A bench pump of up to 7.5 kg needs a removable cover that closes its top and both sides, keeps dripping water out with no gap over 2.5 mm, stands wiping with 70% ethanol and carries the whole weight, 75 N, from a handle. It drops over a chassis 149.6 mm wide, whose front face rises 120 mm and then leans back 22 degrees, whose rear face lies 234 mm behind the front, and whose end panels reach 201.1 mm up with 9.7 mm corners. Measured back from the front face and up from the floor's underside, each side has M4 threads at (9.5, 34), (9.5, 101), (32.1, 174), (48, 9.5), (186, 9.5), (224.5, 34) and (224.5, 174) mm; the handle's two M4 ends stand on the centre line, 79 and 175 mm back, nothing may pass 180 mm in width, and 2,000 covers are made a year.

At 2,000 a year a tool this large would not pay, so the cover is one laser-cut blank of 1.2 mm stainless 304, which also takes ethanol. Two rolled shoulders turn it into an arch without a seam on top. Their inside radius of 10 mm follows the panels' 9.7 mm corners, and the top clears the panels by 0.7 mm, well under the 2.5 mm allowed. Front and rear edges run 3 mm past the panels, measured level, so each joint lies back from the edge.

The sides have seven 4.5 mm holes each, and the top two for the handle. I check the top as a simple beam across the case, counting only a 110 mm strip round the handle, less its two holes: 75 x 149.6 / 4 = 2,805 N mm on 24.2 mm³, or about 116 MPa. With both of the handle's ends loaded alike, that stays below the yield of 304, roughly 210 MPa; a lift close to one end is to be tested.

The part in build123d (millimetres):

```python
"""Cover. y runs back from its front edge, 3 mm ahead of the chassis's front face; z runs up from 20 mm below the floor's underside."""

from math import cos, radians, tan
from build123d import *

WIDTH, DEPTH, TOP, FOOT_H = 152, 240, 223, 20
COVER_T = 1.2
COVER_R = 11.2
KNEE, SLOPE, OVERHANG = 140, 22, 3
FRONT, REAR = OVERHANG, DEPTH - OVERHANG
INSIDE = WIDTH / 2 - COVER_T
CEILING = TOP - COVER_T
SCREW_IN = 9.5
LOW_SCREW, KNEE_SCREW, HIGH_SCREW, FLOOR_SCREW = 54, 121, 194, 51
HANDLE_Y = 82
HANDLE_SPAN = 96
M4_CLEAR = 4.5


def slope_y(z, behind=0):
    """Where the sloping panel lies at the height z, or a line so far behind it."""
    return FRONT + (z - KNEE) * tan(radians(SLOPE)) + behind / cos(radians(SLOPE))


COVER_SCREWS = [(slope_y(HIGH_SCREW, SCREW_IN), HIGH_SCREW), (FRONT + SCREW_IN, KNEE_SCREW), (FRONT + SCREW_IN, LOW_SCREW),
                (FLOOR_SCREW, FOOT_H + SCREW_IN), (DEPTH - FLOOR_SCREW, FOOT_H + SCREW_IN), (REAR - SCREW_IN, LOW_SCREW), (REAR - SCREW_IN, HIGH_SCREW)]

with BuildPart() as cover:
    with BuildSketch(Plane.XZ):
        RectangleRounded(WIDTH, 2 * TOP, COVER_R)
        RectangleRounded(2 * INSIDE, 2 * CEILING, COVER_R - COVER_T, mode=Mode.SUBTRACT)
    extrude(amount=-DEPTH)
    with BuildSketch(Plane.YZ):
        peak = slope_y(CEILING) - OVERHANG
        Polygon((0, FOOT_H), (DEPTH, FOOT_H), (DEPTH, TOP), (peak, TOP), (peak, CEILING), (0, KNEE), align=None)
        with Locations(COVER_SCREWS):
            Circle(M4_CLEAR / 2, mode=Mode.SUBTRACT)
    extrude(amount=WIDTH, both=True, mode=Mode.INTERSECT)
    with Locations((0, HANDLE_Y, TOP), (0, HANDLE_Y + HANDLE_SPAN, TOP)):
        Hole(M4_CLEAR / 2, COVER_T)

result = cover.part
```
